- Holds the free end of the roll axis in a drone's camera mount; a servo drives the other end. Datum: the mount's centre, on the roll axis, y along it, mm.
- Bearing 624: 4 x 13 x 5, on the axis. It must go in from outside, after the camera frame is in place.
- Camera frame: its end face is at y -66 and turns 30 degrees each way.
- Plate above: underside at z 39.2, with two holes for 2.9 mm tapping screws at x ±16, y -74.
- A cloth warning tag hangs on the outside by a 2.2 mm screw at x 12, z 0.
- Load: 8 N at rest, about 50 N in a heavy landing.
- 100 a year.

I hang a single upright cheek, 8.5 mm thick, from the plate. It starts at y -68, which leaves the turning frame 2 mm. The bearing's seat is 5 mm deep from the outer face, so the bearing's middle lies at y -74, right under the two screws. The load then runs almost straight up and hardly bends the cheek sideways.

The cheek narrows from 44 mm at the plate to 32 below, with a window where little is carried. The bearing sits in the plain cheek: the 20 mm disc that the program puts round it is no thicker and vanishes in it. The seat's thinnest side is toward the tag screw's 1.7 mm hole, with 4.6 mm of cheek; below the seat there are 5.45 mm. A 10 mm hole goes on through for the axle and leaves a shoulder for the outer ring. The screws cut their own threads in bosses at the top, 9 mm deep.

It is sintered in PA12, as one a drone earns no tool. Sintering alone is too rough for a bearing, so the seat is bored to 13.1 afterwards and the bearing bonded in.

The model, in build123d:

```python
"""Bearing hanger."""

from build123d import *

GLUE = 0.1
PILOT = {2.2: 1.7, 2.9: 2.3}
FOOT_Z = -52
PLATE_T = 1.9
DAMPER_HEIGHT = 15
HANG_Z = FOOT_Z - 2 * PLATE_T - DAMPER_HEIGHT
GIMBAL_Z = -110
FRAME_SIZE = (122, 132, 30)
JOINT_GAP = 2
CHEEK = 8.5
HANGER_Y = FRAME_SIZE[1] / 2 + JOINT_GAP
HANGER_SCREWS, HANGER_SCREW_Y = 32, 74
IDLER_D = 13
IDLER_T = 5
IDLER_SEAT = IDLER_D + GLUE  # bored after sintering; the bearing is bonded in
TAG_X = 12
FROM_BASE = (Align.CENTER, Align.CENTER, Align.MIN)
CUT = Mode.SUBTRACT


def profile(points, plane=Plane.XZ):
    """A closed sketch through the corners; a third number rounds that corner."""
    with BuildSketch(plane) as sketch:
        with BuildLine():
            Polyline(*(p[:2] for p in points), close=True)
        make_face()
        for u, v, radius in (p for p in points if len(p) == 3):
            fillet(sketch.vertices().sort_by_distance((u, v))[0], radius)
    return sketch.sketch


def rod(d, start, end, at=((0, 0),), plane=Plane.XY, mode=Mode.ADD):
    """Round bosses at these places of a plane, from start to end along its normal."""
    with Locations(*(plane.location * Pos(u, v, min(start, end)) for u, v in at)):
        Cylinder(d / 2, abs(end - start), align=FROM_BASE, mode=mode)


def bore(d, start, end, at=((0, 0),), plane=Plane.XY):
    rod(d, start, end, at, plane, CUT)


def corners(width, length):
    return [(u * width / 2, v * length / 2) for u, v in ((1, 1), (-1, 1), (-1, -1), (1, -1))]


HANGER_HOLES = corners(HANGER_SCREWS, 2 * HANGER_SCREW_Y)
ROLL_IDLER = Plane((0, -HANGER_Y, 0), x_dir=(1, 0, 0), z_dir=(0, 1, 0))


def idler_seat(plane):
    rod(IDLER_D + 7, -CHEEK, 0, plane=plane)
    bore(IDLER_SEAT, -CHEEK, IDLER_T - CHEEK, plane=plane)
    bore(IDLER_D - 3, -CHEEK, 0, plane=plane)


def hanger(way):
    """A cheek that hangs from the damper plate, with its two screw feet."""
    top = HANG_Z - GIMBAL_Z
    side = Plane.XZ.offset(-way * HANGER_Y)
    half = HANGER_SCREWS / 2 + 6
    extrude(profile([(-half, top), (-16, -12, 8), (16, -12, 8), (half, top)], side), CHEEK, dir=(0, way, 0))
    extrude(profile([(-13, top - 11, 3), (-11, 15, 3), (11, 15, 3), (13, top - 11, 3)], side), CHEEK, dir=(0, way, 0), mode=CUT)
    feet = [p for p in HANGER_HOLES if p[1] * way > 0]
    rod(9, top - 10, top, feet)
    bore(PILOT[2.9], top - 9, top, feet)


with BuildPart() as part:
    hanger(-1)
    idler_seat(ROLL_IDLER)
    bore(PILOT[2.2], -CHEEK, 0, [(TAG_X, 0)], ROLL_IDLER)

result = part.part
```
